Each end of a robot carriage carries a rubber buffer that meets a fixed stop if the carriage overruns. This part holds the buffer under the carriage plate. Datum: the plate's underside, at the part's centre; x points to the stop; mm.

- Four M8 screws come down through the plate at x ±13, y ±12 and reach 19 below it.
- The buffer is 40 in diameter and 40 long, with an M8 stud 23 long. Its seat is at x 25, its axis along x at y 0.
- The stop is 44 wide. Its base lies 42 below the datum, and the buffer passes over it.
- Bearing blocks pass at y −30, a gear rack's teeth at y 31.
- The drive can push with 1500 N.
- Two per robot, so 600 a year.

Height is the tight direction: a 40 mm buffer has to pass in 42 mm. I put its axis 21 mm below the plate, which leaves 1 mm above and 1 mm below. The block itself is 41 mm high for the same reason.

It is a piece of 6061 bar, 50 × 44 × 41 mm, sawn, drilled and tapped. At 44 mm it is as wide as the stop and keeps 8 mm from the bearing blocks and 9 mm from the rack.

The stud's hole runs between the four screw holes. With the screws at y ±12 there are 4 mm of metal between the threads, so both can have full depth.

A push of 1500 N at 21 mm tips the block with 31.5 N·m. The two front screws, 38 mm from the rear edge, take about 410 N each, which M8 threads in aluminium carry easily.

The part in build123d (millimetres):

```python
"""Buffer block."""

from typing import NamedTuple
from build123d import *

UP = (0, 0, 1)
RIGHT = (1, 0, 0)
HANGING = (Align.CENTER, Align.CENTER, Align.MAX)
PITCH = {3: 0.5, 4: 0.7, 5: 0.8, 6: 1, 8: 1.25, 10: 1.5, 16: 2}
CORE = {3: 2.5, 4: 3.3, 5: 4.2, 6: 5, 8: 6.8, 10: 8.5, 16: 14}


class Screws(NamedTuple):
    """One screwed joint: thread, screw length, clamped length, and the seat of each head."""
    size: int
    length: float
    grip: float
    seats: list
    button: bool = False
    locked: bool = False
    hexagon: bool = False

    @property
    def name(self):
        return f"{'Hexagon screw' if self.hexagon else 'Button screw' if self.button else 'Cap screw'} M{self.size}x{self.length}{', thread lock' * self.locked}"

    @property
    def standard(self):
        return f"{'ISO4017' if self.hexagon else 'ISO7380' if self.button else 'ISO4762'} M{self.size}x{self.length}"


class Guide(NamedTuple):
    """A profile rail and its ball block, to catalogue sizes."""
    width: float
    height: float
    waist: float
    pitch: float
    hole: float
    head: float
    sink: float
    top: float
    gap: float
    block_w: float
    block_l: float
    steel_l: float
    along: float
    across: float
    thread: int
    deep: float


def facing(point, way, x_dir=None):
    return Plane(point, x_dir=x_dir, z_dir=way).location


def grid(way, xs, ys, zs, frame=Location()):
    """Seats that look along way, at every combination of the given coordinates."""
    many = lambda v: v if isinstance(v, (list, tuple)) else [v]
    return [frame * facing((x, y, z), way) for x in many(xs) for y in many(ys) for z in many(zs)]


def both(middle, offset):
    return (middle - offset, middle + offset)


GUIDE_30 = Guide(28, 26, 20.5, 80, 9, 14, 12, 45, 6, 60, 120.4, 93, 60, 40, 8, 10)  # long block
HEAVY_BUFFER = (40, 40, 8, 23)
BEAM_W = 200
BEAM_Z = 260
BEAM_TOP = BEAM_Z + BEAM_W
PAD_T = 12
TRAVERSE_SEAT = BEAM_TOP + PAD_T
STOPPER_Y = 86
FRAME_X = 30
FRAME = Pos(FRAME_X, 0, 0)  # x from the frame's middle plane
CARRIAGE_Z = TRAVERSE_SEAT + GUIDE_30.top
BUFFER_BLOCK, BUFFER_BLOCK_X, BUFFER_DROP = (50, 44, 41), 140, 21  # under the carriage
BUFFER_BLOCKS = [FRAME * Pos(side * BUFFER_BLOCK_X, STOPPER_Y, CARRIAGE_Z) * Rot(0, 0, turn) for side, turn in ((1, 0), (-1, 180))]
BUFFER_BLOCK_SCREWS = Screws(8, 35, 16, [s for at in BUFFER_BLOCKS for s in grid(UP, both(0, 13), both(0, 12), 16, at)])
TRAVERSE_BUFFERS = Screws(*HEAVY_BUFFER[2:], 0, [at * facing((BUFFER_BLOCK[0] / 2, 0, -BUFFER_DROP), RIGHT) for at in BUFFER_BLOCKS])
CUT = Mode.SUBTRACT


def within(at, joint):
    """The seats of a joint, as the piece that stands at this place sees them."""
    return [at.inverse() * seat for seat in joint.seats]


def bore(seats, d, start, end):
    """Round holes from start to end below each seat."""
    with Locations(*[seat * Pos(0, 0, -start) for seat in seats]):
        Cylinder(d / 2, end - start, align=HANGING, mode=CUT)


def tap(at, *joints, through=0):
    """Tapped holes: two pitches of thread and two of tap drill past the screw's tip, or through a wall so thick."""
    for joint in joints:
        depth = joint.grip + through + 0.5 if through else joint.length + 2 * PITCH[joint.size]
        bore(within(at, joint), joint.size, joint.grip - 0.5, depth)
        if not through:
            bore(within(at, joint), CORE[joint.size], depth, depth + 2 * PITCH[joint.size])


with BuildPart() as holder:
    Box(*BUFFER_BLOCK, align=HANGING)
    tap(BUFFER_BLOCKS[0], BUFFER_BLOCK_SCREWS, TRAVERSE_BUFFERS._replace(seats=TRAVERSE_BUFFERS.seats[:1]))

result = holder.part
```
